A toy robot's swinging hand throws this soft projectile, at least 0.3 m. The hand is a plate 3 mm thick, standing upright, with two jaws 10 mm apart, one above the other; the lower jaw is 7 mm long. The projectile sits loosely between the jaws, is pushed from behind as the hand swings forward, and must leave freely when the hand stops. It may weigh no more than 1 g and must not hurt. Under ISO 8124-1 it must not enter a cylinder 31.7 mm in diameter, whichever way it is turned. Two go in each kit, 40,000 a year in all.

Size and lightness pull apart here, so the pellet is a flat mushroom of 6 mm foam, cut with a steel-rule die. Its volume is about 3.7 cm³; at 0.1 g/cm³ that is 0.4 g.

The stem is 9 mm wide and lies between the jaws with 1 mm to spare, so nothing grips it at release. At 6 mm thick it fits on the 7 mm lower jaw. The head stays in front of the hand, which pushes on its flat back.

The head is 38 mm wide, and head and stem together are 38 mm long. Measured at a slant, from stem tip to head, the shape is still about 34 mm across, so it can't enter the cylinder.

A head 12 mm deep and a stem 26 mm long put the centre of mass about 1.5 mm behind the head's back face, in the middle of the 3 mm hand. The pellet therefore balances before the throw. Its outer corners are rounded.

The model, in build123d:

```python
"""Pellet."""

from build123d import *

JAW_GAP = 10
PELLET_T = 6
PELLET_STEM_W, PELLET_STEM_L = JAW_GAP - 1, 26
PELLET_HEAD_W, PELLET_HEAD_L = 38, 12


def outline(corners):
    """A flat shape through corners (x, y), or (x, y, radius) where they are rounded."""
    with BuildSketch() as shape:
        Polygon([corner[:2] for corner in corners], align=None)
        for x, y, radius in (corner for corner in corners if len(corner) == 3):
            fillet(shape.vertices().sort_by_distance((x, y))[0], radius)
    return shape.sketch


def mirrored(half):
    """The outline whose right half is given."""
    return outline(half + [(-x, *rest) for x, *rest in reversed(half) if x])


with BuildPart() as pellet:
    with BuildSketch():
        add(mirrored([(PELLET_STEM_W / 2, -PELLET_STEM_L, 2), (PELLET_STEM_W / 2, 0, 0.5), (PELLET_HEAD_W / 2, 0, 1.5),
                      (PELLET_HEAD_W / 2, 5, 6), (10, PELLET_HEAD_L, 14)]))
    extrude(amount=PELLET_T)

result = pellet.part
```
